Nobody beside the machine may be pushed with more than 300 N. In both horizontal drives a slip clutch sees to that, and this toothed wheel is what it grips. Below 4.6 N m the wheel drives the clutch; above that it must slip smoothly and stay centred.

Datum is the clutch's lower friction face, on the shaft's axis:
- Journal: 24 mm across, running up through the wheel.
- Friction faces: 45 across, at heights 0 and 6. Above the upper one sit a spring and a setting nut, 32 across flats, up to 17. The nut is set from above.
- Belt: 5 mm pitch, 15 wide, centred at 9. It comes from a flanged 20-tooth pulley, and the reduction is 3.6:1.
- A fixed plate lies 3 below the datum. A cover stands 62 from the axis on three sides, and 24 above the datum.

The stage runs dry, at up to 250 rpm. Two per machine make 300 a year.

This wheel has to be a belt pulley at its rim and a clutch disc at its centre. So there is no hub or keyway, only a flat web 6 thick that fills the space between the friction faces. A bronze bush in its middle, bored to 24.06, leaves 0.03 all round the journal: the wheel can turn when the clutch slips, yet the belt can't pull it off centre.

The 3.6:1 reduction from 20 teeth asks for 72. That gives 113.5 mm across, and with the belt's back on it the wheel still clears the cover.

The rim is 18 wide for a belt of 15, and stands up round a recess 97 across. The spring and nut sit in there, below the rim's top, with room for a socket spanner.

Slipping limits the belt's pull to 4.6 / 0.0573 m = 80 N, so aluminium is strong enough. In the bore it won't do: bare aluminium galls on a dry steel journal, and the wheel might seize there when it should slip. At the 24-tooth pulley that moves the axis, 4.6 N m already push with 241 N, and a drag of 1.2 N m in the bore takes that past 300 N. So the wheel is bored to 28 for a pressed-in bronze bush without oil, bored to 24.06 in place, and 5.5 long so that the friction faces don't pinch it. They still grip a ring from 28 to 45 across. Even with 160 N on the journal, twice the belt's pull, and a friction of 0.3, the bush drags with only 160 N x 0.3 x 0.012 m = 0.6 N m, and the push stays at 272 N. Turning and boring make the blank, and recess and teeth are milled.

The model, in FreeCAD:

```python
"""Clutch wheel. z runs up the shaft, and the datum, the clutch's lower friction face, lies at z = 47."""

import math
import FreeCAD as App
import Part
from FreeCAD import Vector


def about(middle, size):
    return middle - size / 2, middle + size / 2


PITCH = 5
WHEEL_TEETH = 72
STAGE_Z = 56
WHEEL_Z = about(STAGE_Z, 18)
BUSH = 28  # a bronze bush, 5.5 long, is pressed in and then bored to 24.06
WHEEL_WEB = 6
TOOTH = (3.2, 2.2)


def rim(teeth):
    """The outside radius of a 5M pulley."""
    return teeth * PITCH / math.pi / 2 - 0.57


def tooth_gaps(teeth, span):
    half = TOOTH[0] / 2
    bottom = rim(teeth) - TOOTH[1]
    inner, outer = bottom + half, rim(teeth) + TOOTH[1]
    low, high = span
    sides = Part.makePolygon([
        Vector(inner, -half, low),
        Vector(outer, -half, low),
        Vector(outer, half, low),
        Vector(inner, half, low),
    ])
    root = Part.Arc(Vector(inner, half, low), Vector(bottom, 0, low), Vector(inner, -half, low)).toShape()
    gap = Part.Face(Part.Wire(sides.Edges + [root])).extrude(Vector(0, 0, high - low))
    return [gap.rotated(Vector(0, 0, 0), Vector(0, 0, 1), k * 360 / teeth) for k in range(teeth)]


def wheel_rim(bore):
    """The toothed rim and the web of a large pulley."""
    r, (low, high) = rim(WHEEL_TEETH), WHEEL_Z
    wheel = Part.makeCylinder(r, high - low, Vector(0, 0, low))
    recess = Part.makeCylinder(r - 8, high - low, Vector(0, 0, low + WHEEL_WEB))
    hole = Part.makeCylinder(bore, high - low + 2, Vector(0, 0, low - 1))
    return wheel.cut(recess).cut(hole).cut(tooth_gaps(WHEEL_TEETH, WHEEL_Z))


r = BUSH / 2
result = wheel_rim(r)
Part.show(result)
```
